A slim floor-standing chemical console needs a level deck between its plinth and its lower compartment. The deck also carries a weighing scale.

- Datum: left front corner of the console, seen from above. The console is 812 wide and 254 deep.
- Below: polypropylene plinth boards flush with the outline, their top 64 above the floor, and quarter-round corner posts of 38 outside radius. Ribs 12 thick run front to back, centred at x 200, 380, 486 and 700.
- Above: 12 thick walls and the same posts, also flush. Between the walls a polypropylene floor lies on the deck, welded in round the scale's pedestal. It falls from 12 thick at the front to a gutter along the back wall, where spills drain.
- The scale's polypropylene pedestal has a 130 × 60 foot with corners of radius 6, centred at x 433, y 133. It must sit in the right place without a jig.
- The scale and full reservoir weigh about 190 N.
- Acid spills and fumes; the edge stays visible.
- 20 a year.

The deck joins polypropylene parts above and below, so it is polypropylene too and can be hot-gas welded to them. At 20 a year it is routed from 12 mm sheet, the same thickness as the walls that stand on it.

The outline is 812 × 254 with corners of radius 38, so that it runs flush with the posts and shows as an even band.

The pedestal is located by a pocket 5 deep, with 0.2 play on each side: 130.4 × 60.4, with corners of radius 6.2 that a router cutter leaves anyway. Under it 7 mm of sheet remains, which keeps the deck closed against spills. The ribs at x 380 and 486 lie beneath the two ends of the pocket, so the scale's weight goes down into them and the thinned sheet has little to carry. There are no through holes.

The part in build123d (millimetres):

```python
"""Tray deck."""

from build123d import *

WALL = 12
CORNER = 38  # outside radius of the posts
LET_IN, LET_IN_R, LET_IN_PLAY = 5, 6, 0.2  # the pedestal's foot is located in a pocket: depth, corner radius of the foot, play a side
CON_W, CON_D = 812, 254
CON_PLAN = (0, CON_W, 0, CON_D)
ENGINE_PITCH = 196
ENGINE_X = [413 + ENGINE_PITCH * k for k in (-1, 0, 1)]
BLOCK_W = 120
ELBOW = 18
ELBOW_X = BLOCK_W / 2 + ELBOW
METER_X = ENGINE_X[1] + ENGINE_PITCH / 2 - ELBOW_X
TANK_Y = 133
CELL_L = 130
CELL_W = 30
PEDESTAL = (-CELL_L / 2, CELL_L / 2, -CELL_W, CELL_W)


def mid(panel):
    return (panel[0] + panel[1]) / 2, (panel[2] + panel[3]) / 2


def span(panel):
    return panel[1] - panel[0], panel[3] - panel[2]


def grown(panel, by):
    return panel[0] - by, panel[1] + by, panel[2] - by, panel[3] + by


def board(panel, thickness=WALL, radius=0):
    """A centred plate under z = 0. Gives its face, on which places count as on the machine."""
    with BuildSketch() as outline:
        RectangleRounded(*span(panel), radius) if radius else Rectangle(*span(panel))
    extrude(outline.sketch, amount=-thickness)
    return Pos(*mid(panel)).inverse()


def window(face, opening, radius, depth=WALL):
    with BuildSketch(face * Pos(*mid(opening))) as outline:
        RectangleRounded(*span(opening), radius)
    extrude(outline.sketch, amount=-depth, mode=Mode.SUBTRACT)


def pocket(face, foot):
    """Locates a foot with round corners for welding."""
    window(face, grown(foot, LET_IN_PLAY), LET_IN_R + LET_IN_PLAY, LET_IN)


with BuildPart() as part:
    face = board(CON_PLAN, radius=CORNER)
    pocket(face * Pos(METER_X, TANK_Y), PEDESTAL)

result = part.part
```
